When the hook pulls sideways, the beam that carries our underwater vehicle is twisted. Design the stiffener that runs along each of its flanks.

The beam is an aluminium plate 40 mm thick and 145 mm deep, 980 mm long between two cross beams. With y = 0 in the middle of the plate and z = 0 at its underside, a stiffener may fill y = 20 to 86 and z = 5 to 140, over the full length. Foam lies beyond.

The sideways part of the pull is 26 kN and acts 840 mm above the beam's middle. That is 21.8 kN m of twist, half of it to each end. Everything is welded, and welded 6061 shears at about 63 MPa.

Depth 3,000 m, 302 bar, sea water. We need 12 a year.

Twist calls for a closed section. Alone, the plate would see 10.9 kN m / (0.275 × 145 × 40²) = 171 MPa in shear, well over what its welded ends bear.

I put a box of 60 × 120 × 8 mm on each flank, sawn square from stock 6061-T6 section to 980 mm, so that it also meets both cross beams. If the two boxes take all the twist as separate tubes, each sees 5.45 kN m / (2 × 52 × 112 × 8) = 58 MPa, just under what the welded ends bear.

A sealed box wouldn't survive the dive. At 302 bar its 104 mm wide wall would bend to over 2,000 MPa. So a 12 mm drill goes down through top and bottom walls at two places, 400 mm to each side of the middle. Water comes in from below and air leaves at the top. These holes are the only machining.

The part in CadQuery (millimetres):

```python
"""Lift box. One on each side of the lift beam keeps it from twisting.

Drawn about its own centre, which lies 50 mm to the side of the plate's middle and 75 mm above the plate's underside.
"""

import cadquery as cq


def pm(value):
    return -value, value


post_reach = 540
post_d = 100
vent_d = 12  # lets the air out of the top of each closed member
lift_box = (60, 120, 8)

width, height, wall = lift_box

box = (
    cq.Workplane("YZ")
    .rect(width, height)
    .rect(width - 2 * wall, height - 2 * wall)
    .extrude(post_reach - post_d / 2, both=True)
    .faces(">Z")
    .workplane(origin=(0, 0, height / 2))
    .pushPoints([(x, 0) for x in pm(400)])
    .hole(vent_d)
)

result = box
```
